A camera on a welding head looks down the laser beam by way of a small mirror, 20 mm across and 3 thick. I need its carrier, with which we can aim the camera by about a degree and then lock it.

It goes on a slanted face, 38 mm wide, that runs 15 mm up and 30 mm down from a round opening of 21 mm, 11 deep. Datum is the centre of that opening. The mirror's front must stand 5 mm inside the face. Two M3 threads, 8 deep, lie 15.5 mm to the left and right. An O-ring in a recess round the opening, 25.9 mm outside, seals against a flat surface held 0.5 mm off the face.

No stray light, no dust. The load is only the mirror. 300 a year.

Aiming takes screws that push against screws that pull, so the part is a stiff little plate: 38 × 35 × 5 mm, milled from 6061-T6 and anodised black to swallow stray light.

A round stud of 20.5 mm stands 2.5 mm high on it. Across the 0.5 mm gap it reaches 2 mm into the opening; the 3 mm mirror bonded to its end brings the reflecting face to 5 mm. The stud has 0.25 mm of play all round, which leaves it free to tilt.

Two 3.4 mm holes pass the pulling screws. Three M3 threads through the plate take the pushing ones, spread in a triangle so that they set tilt both ways. The plate can lean about 1.4° before its lower edge touches. All five screws lie outside the O-ring's recess, so none of them opens a way for dust.

CAD program (CadQuery, mm):

```python
"""Mirror plate.

The brief's datum, the centre of the opening in the slanted face, lies at (118, -18, -112); z points into the opening, and y up along the face.
"""

import cadquery as cq


def rect(u0, u1, v0, v1):
    return [(u0, v0), (u1, v0), (u1, v1), (u0, v1)]


CLEAR = {3: 3.4, 4: 4.5, 5: 5.5, 6: 6.6, 8: 9, 10: 11}
BEAM = (118, 0)
FOLD_FACE = -112
FOLD_CENTRE = (BEAM[0], -18)
FOLD_SCREWS = [(BEAM[0] + side * 15.5, FOLD_CENTRE[1]) for side in (-1, 1)]
FOLD_JACKS, FOLD_GAP = [(BEAM[0] + u, FOLD_CENTRE[1] + v) for u, v in ((-13.5, 10), (13.5, 10), (0, -15.5))], 0.5  # three screws push and two pull, to aim the camera; an O-ring shuts the gap
FOLD_BACK = FOLD_FACE - FOLD_GAP - 5
MIRROR_PLATE_PLAN = rect(99, 137, FOLD_CENTRE[1] - 21, FOLD_CENTRE[1] + 14)
MIRROR_SEAT_D = 20.5

plate = (
    cq.Workplane("XY", origin=(0, 0, FOLD_BACK))
    .polyline(MIRROR_PLATE_PLAN)
    .close()
    .extrude(FOLD_FACE - FOLD_GAP - FOLD_BACK)
    .edges("|Z")
    .fillet(3)
)

result = (
    plate.faces(">Z")
    .workplane(origin=(0, 0, 0))
    .pushPoints([FOLD_CENTRE])
    .circle(MIRROR_SEAT_D / 2)
    .extrude(FOLD_GAP + 2)
    .pushPoints(FOLD_SCREWS)
    .hole(CLEAR[3])
    .pushPoints(FOLD_JACKS)
    .hole(3)
)
```
